The nose motor of an electric survey drone pulls on a metal mount, and the firewall passes that pull into the foam fuselage. Datum: the thrust line, seen from ahead, in mm.

- Load: 57 N forward and 1.9 N·m about the thrust line.
- The metal mount lies against the front face, with four M3 screws at ±21 across and ±21 up.
- The motor's own four screws, with heads 9 across on a 30 circle, are driven from behind, through the firewall.
- Three motor leads, 4 in diameter, pass on the aircraft's right side, 21 from the axis and 5 apart in height.
- The nose's outer skin here is an upright rounded outline, about 115 wide, reaching some 55 above and 60 below the axis. The foam shells close round the firewall's rim.
- Cooling air from the motor flows aft.
- Needed: 300 a year.

The firewall has to bond to foam, take screws and let air through. Laser-cut plywood, 4 mm thick, does all three and costs little.

Its outline follows the nose's own section, 4 mm inside the skin, so the shells grip it all round. The rim is about 350 mm long. Over 4 mm of thickness the 57 N pull comes to 57/1,400 = 0.04 MPa in the bond.

A 40 mm hole in the middle gives a driver access to the motor's screws, whose heads reach out to 19.5 mm from the axis. Three slots, 24 × 10 mm, open from this hole to the left, to the right and downward. The right one takes the three leads, and the others pass air.

The four mount holes are 3.4 mm. More than 7 mm of wood stays between each of them and the nearest slot, so the screws pull on sound material.

CAD program (CadQuery, mm):

```python
"""Firewall. Drawn about the thrust line, z pointing forward."""

import math
import cadquery as cq

GLUE = 0.1  # bond line
M3_CLEAR = 3.4
SKIN = 0.3
KEEL = SKIN + GLUE
NOSE_Y, TAIL_Y, THRUST_Z = -266, 934, 85
FUSELAGE = [(NOSE_Y, 33, 52, THRUST_Z, 118, 2, 2), (-240, 50, 34, 87, 134, 2.4, 2.3), (-195, 67, 15, 88, 147, 3, 2.5), (-130, 81, 4, 90, 156, 3.3, 2.7),
            (-60, 87, KEEL, 92, 160, 3.3, 2.9), (20, 89, KEEL, 94, 161, 3.3, 3.1), (150, 89, KEEL, 94, 161, 3.3, 3.2), (310, 87, KEEL, 92, 161, 3.6, 3),
            (430, 81, 4, 88, 158, 3.7, 2.7), (600, 64, 27, 90, 149, 3.3, 2.4), (740, 46, 54, 93, 137, 2.9, 2.3), (840, 33, 71, 95, 124, 2.6, 2.4), (TAIL_Y, 22, 79, 96, 113, 2.5, 2.5)]
FIREWALL_Y = -223
FIREWALL_T = 4
FIREWALL_INSET = 4
CROSS_BOLT = 21
FIREWALL_OPENING = 40


def between(rows, count):
    """Rows at even steps, on curves that pass through the given ones and never overshoot them."""
    steps = [math.hypot(b[0] - a[0], max(abs(v - u) for u, v in zip(a[1:5], b[1:5]))) for a, b in zip(rows, rows[1:])]
    rates = [[(v - u) / h for u, v in zip(a, b)] for a, b, h in zip(rows, rows[1:], steps)]
    slopes = [rates[0], *([2 * p * q / (p + q) if p * q > 0 else 0 for p, q in zip(a, b)] for a, b in zip(rates, rates[1:])), rates[-1]]
    out = []
    for i in range(count):
        s, k = i * sum(steps) / (count - 1), 0
        while k < len(steps) - 1 and s > steps[k]:
            s, k = s - steps[k], k + 1
        t, h = s / steps[k], steps[k]
        out.append([(1 + 2 * t) * (1 - t) ** 2 * a + t * (1 - t) ** 2 * h * p + t * t * (3 - 2 * t) * b + t * t * (t - 1) * h * q
                    for a, b, p, q in zip(rows[k], rows[k + 1], slopes[k], slopes[k + 1])])
    return out


def hull_section(half, keel, widest, crown, below, above, grow=0):
    """The fuselage's outline about the thrust line, from keel to crown; it leaves the seam with draft."""
    fine, count = [], 14
    for k in range(401):
        turn = math.pi * (k / 400 - 0.5)
        power, high = (above, crown - widest) if turn > 0 else (below, widest - keel)
        x = (half + grow) * math.cos(turn) ** (2 / power) if 0 < k < 400 else 0
        z = widest + math.copysign((high + grow) * abs(math.sin(turn)) ** (2 / power), turn)
        fine.append(cq.Vector(x, z - THRUST_Z, 0))
    run = [0]
    for a, b in zip(fine, fine[1:]):
        run.append(run[-1] + (b - a).Length)
    points = [fine[0]]
    for k in range(1, count):
        s = run[-1] * k / count
        i = sum(r <= s for r in run) - 1
        points.append(fine[i] + (fine[i + 1] - fine[i]) * ((s - run[i]) / (run[i + 1] - run[i])))
    points.append(fine[-1])
    ways = [cq.Vector(way, 0.015, 0).normalized() * (run[-1] / count) for way in (1, -1)]
    flank = cq.Edge.makeSpline(points, tangents=ways, parameters=list(range(count + 1)), scale=False)
    return cq.Wire.assembleEdges([flank, flank.mirror("YZ")])


def station(y):
    """The fuselage's row nearest to y."""
    return min(between(FUSELAGE, 2400), key=lambda row: abs(row[0] - y))


def firewall_outline(grow=0):
    return hull_section(*station(FIREWALL_Y)[1:], grow - FIREWALL_INSET)


wall = (
    cq.Workplane("XY")
    .newObject([firewall_outline()])
    .toPending()
    .extrude(FIREWALL_T)
    .pushPoints([(0, 0)])
    .circle(FIREWALL_OPENING / 2)
    .cutThruAll()
    .rarray(2 * CROSS_BOLT, 2 * CROSS_BOLT, 2, 2)
    .circle(M3_CLEAR / 2)
    .cutThruAll()
    .polarArray(22, 180, 180, 3)  # cooling air, and the phase leads at the right
    .slot2D(24, 10, 90)
    .cutThruAll()
)

result = wall
```
